The plate closes a pump cylinder and holds its suction valve; take as datum the floor round the cylinder's 8.2 mm mouth, at the bottom of a 16.5 mm bore. Feed fuel arrives through a 4 mm hole in the bore's wall, 3 mm above the floor, at no fixed angle to the plate, and a screw plug presses on the plate with at least 24 kN, on a ring from 9.5 to 14.5 mm across, 5.5 mm above the floor. The valve has a 6 mm head with a 45° cone, flush with the floor when shut, and a 2.96 mm stem; its spring, 5 mm inside, stands at the 5.5 mm level, and its retainer must meet a stop 8 mm up. The cylinder reaches 180 MPa, and 300,000 plates are needed a year.

The joint to the cylinder must hold 180 MPa, metal to metal. Fuel lifts the plate with 9.5 kN, so 14.5 kN of the clamp force remain. I confine them to a land that ends at 11.5 mm, with the rest of the face set back 0.3 mm. On 51 mm² that gives 284 MPa.

Above a 1.6 mm rim the plate narrows to 14.5 mm. The ring channel this leaves takes fuel from the feed hole at any angle, and a 2 mm cross hole leads it to the 4.8 mm throat. A 1.2 mm hole opens the spring's room to the same feed.

A neck, 4.8 mm across, rises 2.5 mm above the plate. It guides the stem, centres the spring, and its end is the retainer's stop.

The plate is turned from 100Cr6 bar, cross-drilled and hardened to 61 HRC; land, seat and guide are then ground.

The part in FreeCAD (millimetres):

```python
"""Valve plate."""

import FreeCAD as App
import Part
from FreeCAD import Vector

PLATE_D, PLATE_WAIST, PLATE_T, PLATE_RIM, GUIDE_D, GUIDE_L = 16.2, 14.5, 5.5, 1.6, 4.8, 2.5
LAND_D, LAND_H = 11.5, 0.3  # the plate's sealing land: the plug clamps it with 24 to 34 kN, against 9.5 kN of fuel
STEM_D = 3
THROAT_D = 4.8
THROAT_L = 4
VALVE_SEAT_D = 7.2
PLATE_CROSS, PLATE_CROSS_Z, PLATE_VENT, PLATE_VENT_AT = 2, 2.9, 1.2, 3.9

profile = [
    (VALVE_SEAT_D / 2, 0),
    (LAND_D / 2, 0),
    (LAND_D / 2 + LAND_H, LAND_H),
    (PLATE_D / 2, LAND_H),
    (PLATE_D / 2, PLATE_RIM),
    (PLATE_WAIST / 2, PLATE_RIM),
    (PLATE_WAIST / 2, PLATE_T),
    (GUIDE_D / 2, PLATE_T),
    (GUIDE_D / 2, PLATE_T + GUIDE_L),
    (STEM_D / 2, PLATE_T + GUIDE_L),
    (STEM_D / 2, THROAT_L),
    (THROAT_D / 2, THROAT_L),
    (THROAT_D / 2, (VALVE_SEAT_D - THROAT_D) / 2),
]
points = [Vector(r, 0, z) for r, z in profile]
plate = Part.Face(Part.makePolygon(points + points[:1])).revolve(Vector(0, 0, 0), Vector(0, 0, 1), 360)

cross = Part.makeCylinder(
    PLATE_CROSS / 2, 2 * PLATE_WAIST, Vector(0, -PLATE_WAIST, PLATE_CROSS_Z), Vector(0, 1, 0)
)
vent = Part.makeCylinder(
    PLATE_VENT / 2, PLATE_T - PLATE_CROSS_Z, Vector(0, PLATE_VENT_AT, PLATE_CROSS_Z)
)

result = plate.cut(cross).cut(vent)
Part.show(result)
```
